Design the hollow shaft between motor, reducer and brake of a robot joint. Datum: the rear bearing's inner ring, on which the shaft's end rests; z away from the reducer.

It is driven by pressing onto the reducer's steel hub, Ø30 and 18 long. The rotor has a Ø36 bore, is 20 long, starts at z 7.5 and is bonded. From z 43.2 to 53 sits a stack of clutch discs and an encoder ring, with Ø32 bores and two flats 30.4 apart. A 1.5 mm circlip, Ø30.8 inside, closes the stack, which is slid on from the far end. A Ø22 cable tube passes through the middle and must not be touched.

Torque is 1.5 Nm lasting and 1.8 Nm when the brake slips, at up to 3,030 rpm. Another bearing lies beyond the shaft's end, from z 58, and must not be touched. We need 3,000 a year.

With 1.8 Nm the torque is small; the press fit decides the steel. The bore is 0.05 mm under the Ø30 hub. If the hub didn't yield at all, the sleeve would see 0.05 / 30 × 210,000 = 350 MPa. Plain steel could stretch at that, so I use 42CrMo4, turned from tube.

The outside steps down toward the far end, so everything slides on from there. A collar of Ø39 stops the rotor at z 7.5. The rotor's seat is 0.03 mm under its radius, which leaves room for the bond. Below the collar the sleeve is Ø33.6, so it rests on the bearing's inner ring only.

From z 43.2 the shaft is Ø31.9, with two milled flats that drive discs and encoder ring. The groove for the circlip starts at z 53. The bore narrows to Ø26 here, which keeps 2.2 mm of wall behind the flats and still clears the cable tube by 2 mm all round.

CAD program (CadQuery, mm):

```python
"""Large motor shaft. A sleeve on the wave generator's hub, with a seat for the rotor. Two flats drive the clutch's discs and the encoder ring, which one circlip holds.
Drawn in the joint's frame: the rear bearing's inner ring, the brief's z 0, lies at z = -24 here."""

import cadquery as cq

out = -70
# strain wave reducer, size 25
reducer, screw = 24, 4
flange, cover, bearing = 6, 4, (30, 47, 9)
# motor and shafts
stator, rotor, shaft_r, end_bore, web = 30, 20, 18, 13, 6.5
# brake, encoders and boards
ratchet_bore, flats, groove_r, clip = 16, 30.4, 15.4, 1.5

press = 0.025
spigot = 9
clutch_z = 4.2
clutch_disc = 1
clutch_spring = 3
lining = 0.8
ratchet_thickness = 1.2
ratchet_z = clutch_z + 2 * clutch_disc + clutch_spring + lining
motor_ring_z = ratchet_z + ratchet_thickness + lining + clutch_disc
motor_ring_hub = 1
circlip_z, shaft_end_z = motor_ring_z + motor_ring_hub, 18.2

floor = out + spigot + 0.5  # the socket's floor
output = floor + flange  # the reducer's output face
race = output + screw + 0.5  # the underside of its outer ring
shoulder = race + reducer + cover
rear_bearing = shoulder - cover / 2 - bearing[2]
stator_top = shoulder + 0.5 + stator
rotor_z = stator_top - (stator + rotor) / 2
seat = stator_top + web  # the four pads on the sleeve, where the brake lies

low, hub, collar = rear_bearing + bearing[2], bearing[0] / 2 - press, shaft_r + 1.5
neck, clutch, end = bearing[0] / 2 + 1.8, seat + clutch_z, seat + shaft_end_z
r, rotor_seat, groove_z = ratchet_bore - 0.03, shaft_r - 0.03, seat + circlip_z
edge, neck_edge = 0.3, 0.2  # chamfers

shaft = (
    cq.Workplane("XZ")
    .polyline([
        (hub, low + edge), (hub + edge, low),
        (neck - neck_edge, low), (neck, low + neck_edge),
        (neck, rotor_z - 2), (collar, rotor_z - 2), (collar, rotor_z), (rotor_seat, rotor_z),
        (rotor_seat, clutch - edge), (rotor_seat - edge, clutch),
        (r, clutch), (r, groove_z), (groove_r, groove_z),
        (groove_r, groove_z + clip + 0.1), (r, groove_z + clip + 0.1),
        (r, end - edge), (r - edge, end),
        (end_bore + edge, end), (end_bore, end - edge),
        (end_bore, clutch - 2), (hub, clutch - 2),
    ])
    .close()
    .revolve(360, (0, 0, 0), (0, 1, 0))
)
flat_cuts = (
    cq.Workplane("XY", origin=(0, 0, clutch))
    .pushPoints([(0, side * (flats / 2 + 2)) for side in (1, -1)])
    .rect(2 * shaft_r, 4)
    .extrude(end - clutch)
)

result = shaft.cut(flat_cuts)
```
